A fitter tilts an aircraft's nose camera by hand, and it has to stay there in flight. This piece fills the gap at one side of the camera and gives the friction. The origin is the tilt axis.
- Camera: 19 mm wide, 8 g, its mass within 10 mm of the axis.
- Bracket: flat plywood, with its inner face 12.5 mm from the camera's middle. It is 20 mm high and reaches 5.9 mm forward of the axis.
- An M2 screw on the axis clamps bracket, this piece and camera through a spring washer.
- A wall stands 12.6 mm behind the axis.
- Flight loads reach 4.2 g, with vibration.
- The friction should feel the same after many settings.
- 500 a year; dry, outdoors.

The gap is 12.5 − 19/2 = 3 mm, so the shim is 3 mm thick. ABS sheet slides evenly on the camera's plastic side, where bare plywood would wear and change with damp. A loose shim, though, can turn with the camera and rub on the plywood after all, and then the friction doesn't stay the same. So this one is glued to the bracket, with a thin coat of epoxy on roughened faces, kept clear of the holes so that none reaches the sliding face. It is set in line with the screw hole and left to set before the camera goes in. Routing from 3 mm sheet suits 500 a year; a laser would leave a melted bead on the edges, and ABS gives off poisonous fumes under it, hydrogen cyanide among them.

In flight the camera pulls round its axis with at most 0.008 × 9.81 × 4.2 × 10 = 3.3 N mm. Two shims with a friction radius of about 4 mm and a coefficient of 0.3 hold that with a clamp force of 1.4 N, which a small spring washer gives.

The shape is a strip with round ends, 19 mm high and 10 mm wide. It stays within the bracket's height and front edge, and if the glue ever let go, it could turn fully without reaching the wall. The screw passes a 2.4 mm hole. There are two further 3 mm holes, 5.5 mm above and below it.

The model, in CadQuery:

```python
"""Camera shim. Fills the room between camera and cheek, is glued to the cheek, and is the friction face of the tilt."""

import cadquery as cq

M2_CLEAR = 2.4
CHEEK_IN = 12.5
CAMERA_W = 19
SHIM_T, SHIM_W, SHIM_H, SHIM_HOLE_D, SHIM_HOLE_AT = CHEEK_IN - CAMERA_W / 2, 10, 19, 3, 5.5

shim = (
    cq.Workplane("XY")
    .slot2D(SHIM_H, SHIM_W, 90)
    .extrude(SHIM_T)
    .cut(cq.Workplane("XY").circle(M2_CLEAR / 2).extrude(SHIM_T))
    .cut(
        cq.Workplane("XY")
        .pushPoints([(0, -SHIM_HOLE_AT), (0, SHIM_HOLE_AT)])
        .circle(SHIM_HOLE_D / 2)
        .extrude(SHIM_T)
    )
)

result = shim
```
